Under a filing cabinet's lowest drawer sits a floor that ties the case together and carries it; 20,000 a year. From the middle of the case, its front face and the ground: the side panels' inner faces are at ±392.7 mm and end 2 mm above ground; the plinth's rear face is at 0.8 and the back sheet's inner face at 588.4. Each side's front edge fills the corner beyond ±363.5, as far back as 32.1. Uprights stand on the floor at height 32, close to the sides. M8 foot studs rise at ±345, at 18 and 571.2, with 25 mm pads, and are turned from above; their weld nuts sit on two 2 mm steel rails, welded under the floor along its front and rear. Two ballast bars, 27 kg together, are held by M8 bolts at ±250, 520 back, in weld nuts with 10.5 mm collars. A light spring hooks in at 363.8, 58 back. Loaded, the cabinet weighs 320 kg; it is also slid and set down without its feet.

The floor must weld to sheet on all four sides and also serve as a skid. A tray folded from one blank does both. It is DC01, 1.0 mm thick because it takes weld nuts, and is powder coated with the case.

The deck lies 32 mm above ground. Its walls turn down 29 mm against sides, plinth and back, which gives the spot welder its laps. Between the feet the side and rear walls go on to the ground and turn in as soles 12 mm wide, 440 long at the sides and 650 at the rear. The case therefore stands on folded sheet and not on the side panels' cut edges.

The front and rear walls are 723 mm wide, and the side walls start 33.3 mm back, so the front corners clear the sides' edges. Holes of 12 mm let the foot studs through to be turned from above. Two of 10.5 take the ballast nuts' collars, and one of 4 the spring's hook.

The model, in OpenSCAD:

```openscad
// Base. z counts from the deck's upper face, 32 mm above the ground; x from the case's middle, y from its front face.

$fn = 96;

WIDTH = 787;
DEPTH = 590;
EDGE_W = 20;
// skins and boxes; fronts; uprights and brackets; bars and crank
T = 0.8;
FACE_T = 1;
FRAME_T = 1.5;
BAR_T = 3;
BASE_T = 1;
FLANGE = 18;
TAB = 12;
RELIEF = 2;
STOP_W = 10;
DECK_Z = 32;
DECK_FLANGE = 29;
SIDE_SOLE_L = 440;
REAR_SOLE_L = 650;
FOOT_X = 345;
FOOT_INSET = 18;
STUD_CLEAR = 12;
NUT_HOLE = 10.5;
WEIGHT_Y = 520;
BOLT_X = 250;
HALF = WIDTH / 2;
FOOT_YS = [FOOT_INSET, DEPTH - T - FOOT_INSET];
BASE_X = HALF - EDGE_W - STOP_W - RELIEF;
FEET = [for (y = FOOT_YS, s = [-1, 1]) [s * FOOT_X, y]];
BOLTS = [for (s = [-1, 1]) [s * BOLT_X, WEIGHT_Y]];
RECESS_D = 20;
BUMPER_H = 8;
FRONT_T = RECESS_D + FACE_T + T;
STOP_Y = FRONT_T + FRAME_T + BUMPER_H;
SHELF_X = 372;
BAR_Y = 58;
WASHER_H = 1.6;
LAYER_GAP = 0.3;
EYE_D = 4;
STACK_X = SHELF_X - WASHER_H - LAYER_GAP;
BAR_X = STACK_X - BAR_T - LAYER_GAP;
SPRING_X = BAR_X - BAR_T;

rear = DEPTH - 2 * T;
front_y = STOP_Y + RELIEF;
back_y = DEPTH - FLANGE;
eps = 0.01;

// A rectangle standing on the x axis, its top corners rounded.
module block(width, height, radius) {
    hull() {
        translate([-width / 2, 0])
            square([width, height - radius]);
        for (s = [-1, 1])
            translate([s * (width / 2 - radius), height - radius])
                circle(radius);
    }
}

// Section of the deck with a flange bent down at either end.
module deck_profile(width) {
    difference() {
        block(width, DECK_FLANGE, 2 * BASE_T);
        translate([0, -eps])
            block(width - 2 * BASE_T, DECK_FLANGE - BASE_T + eps, BASE_T);
    }
}

// A square up and to the left of the origin, its corner there rounded.
module corner(size, radius) {
    hull() {
        translate([-size, 0])
            square([size - radius, size]);
        translate([-size, radius])
            square([size, size - radius]);
        translate([-radius, radius])
            circle(radius);
    }
}

// Section of a sole: one leg on the ground, the other up against the flange.
module sole_profile() {
    difference() {
        corner(TAB, 2 * BASE_T);
        translate([-BASE_T, BASE_T])
            corner(TAB, BASE_T);
    }
}

module holes(points, d) {
    for (p = points)
        translate([p[0], p[1], -DECK_Z - eps])
            cylinder(d = d, h = DECK_Z + 2 * eps);
}

difference() {
    union() {
        // deck with its side flanges
        translate([0, back_y, -DECK_FLANGE])
            rotate([90, 0, 0])
                linear_extrude(back_y - front_y)
                    deck_profile(2 * (HALF - T));

        // deck with its front and rear flanges
        translate([-BASE_X, (T + rear) / 2, -DECK_FLANGE])
            rotate([90, 0, 90])
                linear_extrude(2 * BASE_X)
                    deck_profile(rear - T);

        // soles: x, y, outward direction, length
        for (s = [
            [HALF - T, DEPTH / 2, 0, SIDE_SOLE_L],
            [0, rear, 90, REAR_SOLE_L],
            [T - HALF, DEPTH / 2, 180, SIDE_SOLE_L]
        ])
            translate([s[0], s[1], -DECK_Z])
                rotate([90, 0, s[2]])
                    linear_extrude(s[3], center = true)
                        sole_profile();
    }

    holes(FEET, STUD_CLEAR); // the feet are turned from inside, with the lowest drawer taken off
    holes(BOLTS, NUT_HOLE);
    holes([[SPRING_X, BAR_Y]], EYE_D);
}
```
